- Keeps a helical pinion on the end of a reducer shaft.
- Datum: the pinion's outer face. The bore is 22 mm, with a keyway that reaches 13.8 mm from the axis, and the root circle is 58.7 mm. The shaft ends 1 mm inside the face and has an M6 thread, 16 mm deep.
- The teeth push along the axis with up to 1.15 kN, in either direction as the drive reverses.
- In the tightest place, only 12 mm is free beyond the pinion's face, screw head included.
- Oil mist and steel dust.
- 360 a year.

The screw must clamp harder than the teeth push. An M6 tightened to 5 N m gives about 5 / (0.2 x 0.006) = 4.2 kN, well over 1.15 kN. The shaft stops 1 mm short, so all of that goes into the pinion and none into the shaft's end.

This clamp bends the disc between the screw head and the rim of the 22 mm bore, and sets its thickness. At 6 mm the stress is roughly 120 MPa; at 3 mm it would be four times that, beyond the yield of S235. With 6 mm used, another 6 mm is left for a low button head of 3.3 mm.

The outside is 32 mm. That laps the bore by 5 mm all round and covers the keyway, so the key can't creep out. The hole is 6.6 mm. Such a ring is a few seconds' work on the laser, and blackening is enough in oil mist.

The model, in CadQuery:

```python
"""Pinion washer."""

import cadquery as cq

PINION_WASHER_T = 6
CLEARANCE = {4: 4.5, 4.2: 4.5, 5: 5.5, 6: 6.6, 8: 9, 10: 11}

result = (
    cq.Workplane("XY")
    .circle(16)
    .circle(CLEARANCE[6] / 2)
    .extrude(PINION_WASHER_T)
)
```
